Each flank of a robot's steel shell has two window openings, which a dark panel must close from inside. On the left flank, measured in mm along and up from the facet's lower front corner, the facet's corners are (0, 0), (2247, 0), (1822, 282) and (700, 233). The openings are (328, 48), (712, 180), (1200, 195), (1416, 54) and (1277, 196), (1823, 214), (2073, 54), (1497, 53). The skin is 2 mm thick and has 4.5 mm holes at (290, 34), (745, 33), (1205, 36), (1660, 36), (2110, 42), (1830, 231), (1465, 219), (1075, 208), (708, 197) and (1348, 124). The right flank is its mirror image. Only spray and wind load the panel. Eighty are needed yearly.

One flat plate behind both openings saves a second part and a second row of screws. Its outline is a four-sided figure with 5 mm corners. It laps the openings by 7 mm at the lower front corner and by 24 mm or more at the others, and stays inside the facet's folds.

It is laser cut from 5052 aluminium, which is light and stands wet weather, and painted black. The ten holes are then drilled and tapped M4. At 4 mm thick the plate holds the screws without loose nuts, which would be hard to reach inside the shell; an M4 × 6 screw through the 2 mm skin ends flush with its back.

All holes go straight through and nothing is bent. Turned over, the same piece fits the right flank.

CAD program (OpenSCAD, mm):

```openscad
// Side panel.

$fn = 96;

SIDE_PANEL_T = 4;
WINDOW_SCREWS = [[290, 34], [745, 33], [1205, 36], [1660, 36], [2110, 42], [1830, 231], [1465, 219], [1075, 208], [708, 197], [1348, 124]];
PANEL_OUTLINE = [[240, 20], [2160, 24], [1836, 244], [702, 209]];
CORNER_R = 5;
SCREW_D = 4;
eps = 0.01;


module panel() {
    difference() {
        linear_extrude(SIDE_PANEL_T)
            offset(r = CORNER_R) offset(delta = -CORNER_R)
                polygon(PANEL_OUTLINE);
        for (p = WINDOW_SCREWS)
            translate([p[0], p[1], -eps])
                cylinder(d = SCREW_D, h = SIDE_PANEL_T + 2 * eps);
    }
}

panel();
```
